- Closes one side of a toy robot's gearbox: keeps grease in and fingers out, and supports the outer ends of the shafts.
- Datum: the axle's line, on the flat plate that the cover sits on; x backward, z outward.
- Plate: screw holes for 2.6 mm screws at (9.2, -12.2) and (-45.5, 6).
- Steel pins, 2 mm, at x -32, -21.5 and -11, y 0, end at z 20.4, 21.4 and 21.4. The gears on them end at z 8.1, 18.8 and 18.8, and are 14.6, 16.6 and 16.6 mm across.
- The axle's gear is 17.6 mm across. Its bush, 5.55 mm with an 8 mm flange, has the flange's outer face at z 19.8 and ends at 22.8.
- A motor shaft with a 5.3 mm pinion stands at (-32, 9) to z 7.9; another motor's 10 mm tail stands 0.4 mm out at (-32, -9).
- The robot's side wall is at z 22.8, with a 9 mm high slot for the axle.
- 200,000 a year.

Three pins and an axle in a row suggest a long tub, and the motor's pinion a second one across its end. I join two slot-shaped lobes, with inside radii of 9.6 mm over the gears and 5.8 mm over pinion and motor tail. The largest gear keeps more than 0.6 mm all round.

It is moulded nylon, with 1.4 mm sides and a 1.6 mm top, drafted so that it draws straight off the core. Nylon suits the acetal bush, which turns in a 5.8 mm bore in a short boss.

Posts inside come down to 0.2 mm from each gear. They hold the pins' free ends and limit the gears' end play in one feature. Two of the pins reach almost through the top, so small domes close their holes.

The wall outside leaves no room for screw heads on top. Two ears, 6.4 mm wide, therefore lie flat on the plate beside the tub.

The part in OpenSCAD (millimetres):

```openscad
// Gear cover. The axle's line is x = y = 0, as in the brief, but z = 0 lies 14.1 mm inward of the plate that the cover sits on.

$fn = 96;
eps = 0.01;

PIN_DRAFT = 0.6;  // tub, posts and pin holes
SHELL_CLEAR = 2.8;
MODULE = 0.5;
STAGES = [[8, 28], [10, 32], [10, 32], [10, 34]];  // teeth, from the motor to the axle
CENTRES = [for (s = STAGES) MODULE * (s[0] + s[1]) / 2];
GEAR_X = [-CENTRES[1] - CENTRES[2] - CENTRES[3], -CENTRES[2] - CENTRES[3], -CENTRES[3]];
MOTOR_AT = [GEAR_X[0], CENTRES[0]];
MOTOR_L = 25;
CASE_Z = MOTOR_L / 2;
CASE_T = 1.6;
COVER_Z = 34.1;
COVER_R = 9.6;
LOBE_R = 5.8;
COVER_EAR = 6.4;
CASE_POSTS = [[9.2, 12.2], [-45.5, -6]];  // the screws of the same side stand opposite
PIN_D = 2;
PIN_L = 22;
PINS_Z = [CASE_Z, CASE_Z + 1, CASE_Z + 1];
CLUSTERS = [[[15.2, 17.7], [17.7, 22.2]], [[18.7, 21.2], [28.4, 32.9]], [[29.4, 32.4], [22.2, 29.4]]];  // wheel, pinion: from and to
BUSH_D = 5.55;
BUSH_L = 3;
END_PLAY = 0.2;
// in the bores of case and cover, before the axle is pressed in and swells the bush; the bosses round them
BUSH_PLAY = 0.25;
BUSH_BOSS = 8.7;

case_screws = [for (p = CASE_POSTS) [p[0], -p[1]]];
rim = CASE_Z + CASE_T;
top = COVER_Z + CASE_T;
seats = [for (z = PINS_Z) z + PIN_L + 0.1];
ends = [max(CLUSTERS[0][1]) + END_PLAY, CLUSTERS[1][1][1] + END_PLAY, CLUSTERS[1][1][1] + END_PLAY];

// A blind hole upward from z = 0 with its lead-in, which narrows inward by its draft; here for the end of a steel pin.
module pilot(depth, d, draft = PIN_DRAFT) {
    rotate_extrude()
        polygon([[0, -0.3], [d / 2 + 0.3, -0.3], [d / 2 + 0.3, 0], [d / 2, 0.3],
                 [d / 2 - (depth - 0.3) * tan(draft), depth], [0, depth]]);
}

// A through hole with a lead-in at each end.
module bore(z0, z1, d) {
    c = 0.2;
    r = d / 2;
    rotate_extrude()
        polygon([[0, z0 - eps], [r + c, z0 - eps], [r + c, z0], [r, z0 + c],
                 [r, z1 - c], [r + c, z1], [r + c, z1 + eps], [0, z1 + eps]]);
}

// A slot from a to b that narrows upward by its draft.
module lobe(a, b, r, h) {
    hull()
        for (p = [a, b])
            translate(p) cylinder(h = h, r1 = r, r2 = r - h * tan(PIN_DRAFT));
}

// The cover's tub from its rim at z0 up to z1, grown from its inside.
module cover_form(grow, z0, z1) {
    translate([0, 0, z0]) {
        lobe([GEAR_X[0], 0], [0, 0], COVER_R + grow, z1 - z0);
        lobe([GEAR_X[0], -MOTOR_AT[1]], [GEAR_X[0], MOTOR_AT[1]], LOBE_R + grow, z1 - z0);
    }
}

module ears() {
    middles = [0, GEAR_X[0]];
    translate([0, 0, rim])
        linear_extrude(CASE_T)
            difference() {
                for (i = [0, 1])
                    hull() {
                        translate([middles[i], 0]) circle(d = COVER_EAR);
                        translate(case_screws[i]) circle(d = COVER_EAR);
                    }
                for (p = case_screws)
                    translate(p) circle(d = SHELL_CLEAR);
            }
}

module post(end) {
    h = COVER_Z + 0.5 - end;
    translate([0, 0, end])
        cylinder(h = h, r1 = 4.6 / 2, r2 = 4.6 / 2 + h * tan(PIN_DRAFT));
}

module seat_cap(seat) {
    h = seat + 1 - (top - 0.5);
    translate([0, 0, top - 0.5])
        cylinder(h = h, r1 = 4.6 / 2 + h * tan(10), r2 = 4.6 / 2);
}

difference() {
    union() {
        difference() {
            union() {
                cover_form(1.4, rim, top);
                ears();
            }
            cover_form(0, rim - 1, COVER_Z);
        }
        for (i = [0:2])
            translate([GEAR_X[i], 0, 0]) {
                post(ends[i]);
                if (seats[i] + 1 > top) seat_cap(seats[i]);  // close the pins' seats
            }
        translate([0, 0, COVER_Z + eps])
            cylinder(h = BUSH_L - 0.3 - eps, d = BUSH_BOSS);
    }
    for (i = [0:2]) {
        depth = seats[i] - ends[i];
        translate([GEAR_X[i], 0, ends[i]])
            pilot(depth, PIN_D + 0.04 + depth * tan(PIN_DRAFT) * 2);
    }
    bore(COVER_Z, COVER_Z + BUSH_L - 0.3, BUSH_D + BUSH_PLAY);
}
```
